The nose of a robotic mower runs on two swivelling casters, and this is their wheel.

- It turns on a fixed steel pin, 5.96 mm in diameter, whose axis is 40 mm above the ground.
- The fork's cheeks stand 30.8 mm apart, evenly about the wheel's middle plane. The fork's crown is 54 mm above the pin.
- One wheel may carry the whole nose, 33 N. When it is pushed up a step it takes 96 N from the front.
- It rolls at 0.6 m/s and scrubs sideways as the caster swings round.
- Wet grass, sand and hosing, with no grease and no care.
- It should not cut into soft turf.
- 100,000 a year.

Unfilled PA6 runs on steel without grease and survives stones, so the wheel needs neither a bearing nor a tyre. Averaged over the hub, the pressure on the pin is only 33 / (6 x 29.4) = 0.2 MPa, at 0.045 m/s; the tapered bore makes it higher in the middle.

The pin's height fixes the radius at 40 mm. The tread is 28 mm wide, nearly all that the fork allows, to spread the load on turf. It is crowned, 1.4 mm lower at its edges, so that it scrubs less when the caster swings.

The hub is 29.4 mm long and leaves 0.7 mm to each cheek while it is dry. Soaked through, PA6 grows by 2 to 3%, which is 0.6 to 0.9 mm on a 30 mm hub: that one could use up its whole 0.8 mm and jam between the cheeks. At 3% this hub grows to 30.3 mm and keeps 0.5 mm in all. Its bore is 6.26 mm in the middle and opens to 6.6 mm at the ends. A solid wheel would shrink unevenly, so a 3 mm web in the middle plane joins hub and rim, with six ribs on each side, 1.6 mm thick at their edge. Everything tapers away from the middle plane, where the mould parts; two plain halves suffice.

CAD program (CadQuery, mm):

```python
"""Caster wheel. z runs along the pin, from the wheel's middle plane."""

import math
import cadquery as cq

SIDES = (1, -1)
CASTER_R = 40
CASTER_W = 30    # nominal; the tread is 2 narrower
HUB_L = 29.4     # soaked, it grows to 30.3 between cheeks 30.8 apart


def both(half):
    """A whole outline from its half with positive y."""
    return [*half, *((x, -y) for x, y in reversed(half) if y)]


def rib(a, b, root, tip, t=1.5, draft=0.6):
    """An upright rib along x from a to b, t thick at its tip."""
    grow = abs(tip - root) * math.tan(math.radians(draft))
    return (
        cq.Workplane("XY", origin=((a + b) / 2, 0, tip))
        .rect(b - a, t)
        .workplane(offset=root - tip)
        .rect(b - a + 2 * grow, t + 2 * grow)
        .loft(ruled=True)
    )


r, w = CASTER_R, CASTER_W / 2
half = [(3.13, 0), (3.3, HUB_L / 2), (6, HUB_L / 2), (6.3, 1.5), (r - 4, 1.5), (r - 3.7, w - 1), (r - 1.4, w - 1), (r - 0.3, 7), (r, 0)]

# The tread's shoulders are rounded by 1, its crown by 30
section = (
    cq.Sketch()
    .polygon([*both(half), half[0]])
    .vertices(cq.selectors.BoxSelector((r - 1.5, -w, -1), (r - 1.3, w, 1)))
    .fillet(1)
    .reset()
    .vertices(cq.selectors.BoxSelector((r - 0.35, -8, -1), (r - 0.25, 8, 1)))
    .fillet(30)
    .reset()
)

wheel = cq.Workplane("XZ").placeSketch(section).revolve(360, (0, 0, 0), (0, 1, 0))
for side in SIDES:
    spoke = rib(5.5, r - 3, side, side * 8, 1.6)
    for k in range(6):
        wheel = wheel.union(spoke.rotate((0, 0, 0), (0, 0, 1), 60 * k))

result = wheel
```
